This cover closes the front of a dry vane pump's iron cylinder, carries the shaft's front bearing and is taken off to change the carbon vanes; 150 a year. From the shaft's axis on the cylinder's face, x right and y up, it meets an 80 mm bore centred at (0, -5.9), M8 screws at (0, 56) and (±36, -43), 5 mm dowels at (24, 50) and (-22, -50), a G1/4 relief valve at (-50, 48), a G3/8 silencer at (49, -3), each of these two over the end of an 8 mm wide groove that leads from the bore, and 11 mm air ducts on a 56 mm radius at -36, -22, 20, 35, 50, 76, 105, 153, 167, 181, 195 and 209 degrees. The 6203 bearing starts 10 mm out, clamped by a 55 mm cap with M3 screws on a 48 mm circle at 60, 180 and 300 degrees; the shaft is 17 mm in the bearing and 19.5 mm between it and the rotor, with a 24 x 1 mm shim against the inner ring, and the rotor clears the bore by only 0.1 mm.

Carbon vanes run dry against this face, so it is grey iron, ground flat. Iron also grows with heat at the cylinder's rate. Continuous-cast flat bar, milled, avoids a pattern for 150 pieces.

The plate is 132 x 130 mm, enough to cover the bore and the ring of ducts. Its 22 mm thickness is 10 mm of wall plus the 12 mm bearing. A 0.3 mm deep recess round the seat leaves the bearing proud, so the cap clamps its outer ring. Below the seat a 32 mm relief clears the inner ring and its shim, and the shaft passes a 19.7 mm hole with 0.1 mm all round.

The upper dowel has a close round hole, because it sets the 0.1 mm gap at the rotor. The lower one has a 6 x 5.02 mm slot pointing at the upper. It stops the shield turning but allows 0.5 mm each way in the dowels' spacing.

The model, in build123d:

```python
"""Front shield."""

import math
from build123d import *

M3, M4, M5, M6 = (3, 0.5, 2.5), (4, 0.7, 3.3), (5, 0.8, 4.2), (6, 1, 5)
M8, M10, M12 = (8, 1.25, 6.8), (10, 1.5, 8.5), (12, 1.75, 10.2)
G14 = (13.157, 1.337, 11.8)
G38 = (16.662, 1.337, 15.25)
RUN_OUT = 3  # pitches of drilled hole under a blind thread
CLEAR = {M3: 3.4, M4: 4.5, M5: 5.5, M6: 6.6, M8: 9, M10: 11, M12: 13.5}  # ISO 273
LEAD_IN = 0.5
TIES = [(0, 56), (-36, -43), (36, -43)]
DOWELS = [(24, 50), (-22, -50)]
DOWEL_D = 5
DOWEL_HOLE = 9
DOWEL_SLOT = (6, 5.02)  # for the lower dowel
PORT_TAP = 12
CAP_TAP = 8
RELIEF_AT = (-50, 48)
EXHAUST_AT = (49, -3)
PORT_W = 8
SHIELD_T, SHIELD_HOLE, FRONT_SHIELD, FRONT_SHIELD_Y = 22, 19.7, (132, 130, 14), 5
BEARING_D = 40
BEARING_W = 12
BEARING_RELIEF = 32
RELIEF_DEPTH = 1.5
CAP_GAP, CAP_SPOT = 0.3, 57  # the front bearing stands so far proud of its seat, so that the cap clamps it
CAP_PCD = 48
DUCT_D, DUCT_RING, DUCT_ANGLES = 11, 56, (-36, -22, 20, 35, 50, 76, 105, 153, 167, 181, 195, 209)  # they miss the ports, dowels and tie screws
DOWN = (Align.CENTER, Align.CENTER, Align.MAX)
CUT = Mode.SUBTRACT


def cos(degrees):
    return math.cos(math.radians(degrees))


def sin(degrees):
    return math.sin(math.radians(degrees))


def sunk(diameter, depth):
    """A plain hole, down from the current locations."""
    Cylinder(diameter / 2, depth, align=DOWN, mode=CUT)


def tapped(size, depth):
    """A blind thread and its run-out, down from the current locations."""
    sunk(size[0], depth)
    sunk(size[2], depth + RUN_OUT * size[1])


RING_DUCTS = [(DUCT_RING * cos(angle), DUCT_RING * sin(angle)) for angle in DUCT_ANGLES]  # they carry on the cylinder's air ducts


def bearing_seat(mouth, depth):
    """H7, down from z = mouth; the step bears on the outer ring alone."""
    with Locations((0, 0, mouth)):
        Cone(BEARING_D / 2, BEARING_D / 2 + LEAD_IN, LEAD_IN, align=DOWN, mode=CUT)
        sunk(BEARING_D, depth)
        sunk(BEARING_RELIEF, depth + RELIEF_DEPTH)
        sunk(SHIELD_HOLE, SHIELD_T)


def dowel_slot(side):
    """The lower dowel's slot points at the upper dowel. side: 1 for this shield; -1 mirrors the slot left to right."""
    upper, lower = (Vector(side * x, y) for x, y in DOWELS)
    with BuildSketch() as slot:
        with Locations(lower):
            SlotOverall(*DOWEL_SLOT, rotation=Vector(1, 0).get_angle(upper - lower))
    return slot.sketch


def dowel_seats(side):
    """Up from z = 0. The upper dowel's H7 hole sets the rotor's gap; the slot only clocks the shield, and takes up the scatter of the dowels' distance."""
    with Locations((side * DOWELS[0][0], DOWELS[0][1], DOWEL_HOLE)):
        sunk(DOWEL_D, DOWEL_HOLE)
    extrude(dowel_slot(side), amount=DOWEL_HOLE, mode=CUT)


SHIELD_PORTS = [(RELIEF_AT, G14), (EXHAUST_AT, G38)]
CAP_SCREWS = [(CAP_PCD / 2 * cos(angle), CAP_PCD / 2 * sin(angle)) for angle in (60, 180, 300)]

with BuildPart() as shield:
    with BuildSketch():
        with Locations((0, FRONT_SHIELD_Y)):
            RectangleRounded(*FRONT_SHIELD)
    extrude(amount=SHIELD_T)
    with Locations((0, 0, SHIELD_T)):
        sunk(CAP_SPOT, CAP_GAP)
    bearing_seat(SHIELD_T - CAP_GAP, BEARING_W - CAP_GAP)
    with Locations(*[(x, y, SHIELD_T) for x, y in RING_DUCTS]):
        sunk(DUCT_D, SHIELD_T)
    with Locations(*[(x, y, SHIELD_T) for x, y in TIES]):
        sunk(CLEAR[M8], SHIELD_T)
    for spot, size in SHIELD_PORTS:
        with Locations((*spot, SHIELD_T)):
            tapped(size, PORT_TAP)
            sunk(PORT_W, SHIELD_T)
    with Locations(*[(x, y, SHIELD_T) for x, y in CAP_SCREWS]):
        tapped(M3, CAP_TAP)
    dowel_seats(1)

result = shield.part
```
